Three identical rivets stand between the two plates of a pendant, whose inner faces are 2 mm apart. One is the axle of a wheel 0.8 mm thick with a 3.5 mm bore, which needs 0.15 mm of end float; all three stop the plates being squeezed together by a 50 N thumb. Each is fixed in the 1 mm rear plate, through a 2.1 mm hole that is countersunk to 3.4 mm at 90 degrees on the outside, and sits on a washer 0.3 mm thick with a 2.2 mm bore. The outside lies on the wearer's skin and must stay flush. The front plate's metal reaches at least 3 mm round each axis. Production is 200 pendants, so 600 rivets, a year.

Setting a solid rivet would swell its shank and could jam the wheel. So the journal is solid, and only the tail is drilled, 1.2 mm wide, and flared into the countersink. It ends flush with the outside, and its hollow is then 1.1 mm deep. The program draws the rivet so, as set. It is turned with a straight 2.05 mm shank about 1.8 mm long, drilled about 1.6 mm deep: the 0.5 mm that stands out of the plate fills the flare.

The journal is 3.45 mm in diameter and 0.95 mm long, the wheel plus its float. Its shoulder clamps the washer on the plate, and the 2.05 mm shank fits both holes.

Washer, journal and a 0.7 mm head add up to 1.95 mm. The front plate therefore rests on the head after giving 0.05 mm, and assembly is never forced. The head is 6 mm across, as wide as the plate's metal allows, which spreads the thumb's load and keeps the wheel on.

I turn it from annealed 304 stainless steel, which flares without cracking and suits skin.

CAD program (CadQuery, mm):

```python
"""Rear rivet, drawn as set, with its tail flared. Its shoulder is at z = 0, on the washer; its head, above, keeps the front plate off the rear plate."""

import cadquery as cq

REAR_T = 1
WHEEL_T = 0.8
END_PLAY = 0.15
WASHER_T = 0.3
JOURNAL_D = 3.45
JOURNAL_L = WHEEL_T + END_PLAY
RIVET_HEAD_H = 0.7
HEAD_EDGE = 0.2
REAR_HEAD_D, RIVET_D, RIVET_SINK_D, HOLLOW_D, HOLLOW_L, FLARE_D = 6, 2.05, 3.4, 1.2, 1.1, 2.3
REAR_Z = REAR_T + WASHER_T


def turned(*profile):
    """A solid of revolution from (radius, z) points, which start and end on the axis."""
    return cq.Workplane("XZ").polyline(profile).close().revolve(360, (0, 0, 0), (0, 1, 0))


def flat_head(d, z, height):
    return [(d / 2, z), (d / 2, z + height - HEAD_EDGE), (d / 2 - HEAD_EDGE, z + height), (0, z + height)]


grip = REAR_Z
head_d = REAR_HEAD_D

hollow = [(0, HOLLOW_L - grip), (HOLLOW_D / 2, HOLLOW_L - grip), (HOLLOW_D / 2, (FLARE_D - HOLLOW_D) / 2 - grip), (FLARE_D / 2, -grip)]

result = turned(*hollow, (RIVET_SINK_D / 2, -grip), (RIVET_D / 2, (RIVET_SINK_D - RIVET_D) / 2 - grip), (RIVET_D / 2, 0),
                (JOURNAL_D / 2, 0), (JOURNAL_D / 2, JOURNAL_L), *flat_head(head_d, JOURNAL_L, RIVET_HEAD_H))
```
